- This is the middle of a ball screw actuator's housing. It joins the bearing block behind to the nose that guides the push rod in front.
- The two stand 146 mm apart. Both are 78 mm square, and each enters this part with a 66 mm spigot, 3 mm long.
- Inside, a guide ring of 66 mm on the rod's flange slides along most of the length, at 125 mm/s, in grease.
- Outside, two straps lie along the sides, 78 mm apart.
- Load: small side forces in normal work. If a cap is missing, the rod's flange can run into the nose with 11 kN and pull on this part.
- Spatter and knocks from outside.
- Make 150 a year.

The part is a straight housing with one constant section, so it is sawn from extruded 6061-T6 profile, 78 mm square with 8 mm corners. Only the bore, the ends and the two sides under the straps then need machining.

Those two sides are milled to 77.4 mm across, evenly about the bore. Left as extruded, the tube would be just as wide as the space between the straps, and a profile can come out a few tenths of a millimetre larger. It would then push the straps apart. Milling leaves 0.3 mm to each strap. The straps reach 13 mm past the front end, over the nose, so the nose's designer is asked to make it 77.4 mm across there too.

The bore is 66 mm to H8, cut right through, so the guide ring and both spigots share one surface. A 1 mm lead at each end helps the ring and the spigots in. The wall is 5.7 mm at its thinnest, in the middle of the two milled sides, and 6 mm in the middle of the other two. The corners are thicker, and there the M6 threads fit, four at each end on a 60 mm square.

In the worst case 11 kN pulls on about 2,570 mm², some 4 MPa. Each front screw then takes 2.8 kN in a thread 17 mm deep. Black anodising protects the outside.

The part in CadQuery (millimetres):

```python
"""Actuator tube."""

import cadquery as cq

BODY = 78
MILLED_W = 77.4                         # across the two sides under the straps, which stand BODY apart
BODY_R = 8
BODY_BORE = 66
BODY_SCREW = 30
TUBE_FRONT = -20
BLOCK_FRONT = 126
PITCH = {4: 0.7, 5: 0.8, 6: 1, 8: 1.25, 10: 1.5, 12: 1.75}
CORE = {4: 3.3, 5: 4.2, 6: 5, 8: 6.8, 10: 8.5, 12: 10.2}


def tapped(x, out, m, depth):
    """Blind threads, drilled three pitches deeper."""
    face = cq.Plane(origin=(x, 0, 0), xDir=(0, 1, 0), normal=(out, 0, 0))
    screws = cq.Workplane(face).rarray(2 * BODY_SCREW, 2 * BODY_SCREW, 2, 2)
    thread = screws.circle(m / 2).extrude(-depth, combine=False)
    drill = screws.circle(CORE[m] / 2).extrude(-(depth + 3 * PITCH[m]), combine=False)
    return thread.union(drill)


tube = (
    cq.Workplane("YZ", origin=(TUBE_FRONT, 0, 0))
    .rect(BODY, BODY)
    .extrude(BLOCK_FRONT - TUBE_FRONT)
    .edges("|X")
    .fillet(BODY_R)
    # mills both sides over the whole length
    .intersect(cq.Workplane("XY").box(3 * BLOCK_FRONT, MILLED_W, 2 * BODY))
)

bore = (
    cq.Workplane("YZ", origin=(TUBE_FRONT, 0, 0))
    .circle(BODY_BORE / 2)
    .extrude(BLOCK_FRONT - TUBE_FRONT)
)
tube = tube.cut(bore).edges(cq.selectors.RadiusNthSelector(-1)).chamfer(1)

tube = tube.cut(tapped(TUBE_FRONT, -1, 6, 17))
tube = tube.cut(tapped(BLOCK_FRONT, 1, 6, 20))

result = tube
```
